- Closes the open side of a drone battery case for good. Two a drone, 6,000 a year.
- Datum: connector end of the case, and its centre line.
- Case rim to cover: 60 mm high for the first 34 mm, then 89 mm high up to 176 mm, with 2.5 mm corner bevels on the high part.
- Inside, a foam pad of 118 x 76 mm presses on it as the pouch cells swell: up to 20 kPa.
- The pack slides along a fixed wall 3.5 mm from the rim and must not touch it, even with swollen cells. Its rails let it shift 0.4 mm toward that wall. On one side of the drone, screw heads stand 1.4 mm out of that wall, 4.5 and 8 mm in from the pack's long edges.
- The pack breathes through a 10 mm adhesive membrane, centred 43.5 mm from the connector end and 32 mm off the centre line.
- It lies near live cells.

Swelling cells push on a wide panel, and there are only 3.5 mm for the panel, its bow and the rails' play together. Plastic like the usual case blend is about 29 times less stiff than aluminium. To bow as little it would have to be three times as thick, which uses up the room.

So it is flat 5052 sheet, 1.2 mm thick, laser-cut with no bends. I estimate a bow of 0.7 mm at 20 kPa, which with the rails' play leaves 3.5 - 1.2 - 0.7 - 0.4 = 1.2 mm to the wall. Over the screw heads there is 3.5 - 1.2 - 1.4 - 0.4 = 0.5 mm, but so near the bonded edges the lid bows only about 0.2 mm. A loaded pack must confirm both.

The outline follows the rim, so the lid is bonded all round with epoxy and no screw head stands out. Anodising gives the epoxy a key, but it is too thin and too easily scratched to insulate the lid from live cells, and the foam covers only part of it. So an adhesive polyimide film, 0.05 mm thick, covers the whole inner face within the glue line, with a 12 mm opening round the membrane. It goes on after anodising and before the foam and the membrane. As it lies inside, it takes nothing from the gap to the wall. A single 6 mm hole lets the pack breathe and leaves a 2 mm ring for the membrane to stick to.

CAD program (build123d, mm):

```python
"""Battery lid. The connector end lies at y = -64 and the centre line at z = 0. The inner face, which lies on the rim, is at x = 17.5 and looks toward +x."""

from functools import cache
from build123d import *

CUT = Mode.SUBTRACT
X, Y, Z = Vector(1, 0, 0), Vector(0, 1, 0), Vector(0, 0, 1)
PACK_H = 89
PACK_IN = 16
PACK_FRONT = -30
PACK_REAR = 112
PACK_NOSE = -64
PACK_LID = 1.2
PACK_VENT = (-20.5, 32)


def outline(points):
    """A sketch through (u, v) corners; (u, v, r) rounds that corner."""
    with BuildSketch() as sketch:
        Polygon(*[p[:2] for p in points], align=None)
        for u, v, r in (p for p in points if len(p) > 2 and p[2]):
            fillet(sketch.vertices().sort_by_distance((u, v, 0))[0], r)
    return sketch.sketch


def prism(points, start, end, plane=Plane.XY, mode=Mode.ADD):
    return extrude(plane.offset(start) * outline(points), amount=end - start, dir=plane.z_dir, mode=mode)


def seat(at, up=Z, across=None):
    """A place whose z axis looks toward up: here the vent hole's, on the inner face."""
    return Plane(at, x_dir=across, z_dir=up).location


def rounds(seats, d, start, end, mode=Mode.ADD):
    """A cylinder at each seat, from start to end below it."""
    with Locations(*[s * Pos(0, 0, -(start + end) / 2) for s in seats]):
        Cylinder(d / 2, end - start, mode=mode)


def holes(seats, d, start, end):
    rounds(seats, d, start, end, CUT)


VENT = seat((PACK_IN + 1.5, *PACK_VENT), X, Y)


@cache
def make_battery_lid():  # the sheet alone: the 0.05 mm polyimide film that is stuck to its inner face, within the glue line and open 12 mm round the vent, is not drawn
    h, face = PACK_H / 2, VENT.position.X
    with BuildPart() as lid:
        edge = [(PACK_NOSE, 30), (PACK_FRONT, 30), (PACK_FRONT, h - 2.5), (PACK_FRONT + 2.5, h), (PACK_REAR - 2.5, h), (PACK_REAR, h - 2.5)]
        prism([*edge, *[(y, -z) for y, z in reversed(edge)]], face - PACK_LID, face, Plane.YZ)
        holes([VENT], 6, 0, PACK_LID)
    return lid.part


result = make_battery_lid()
```
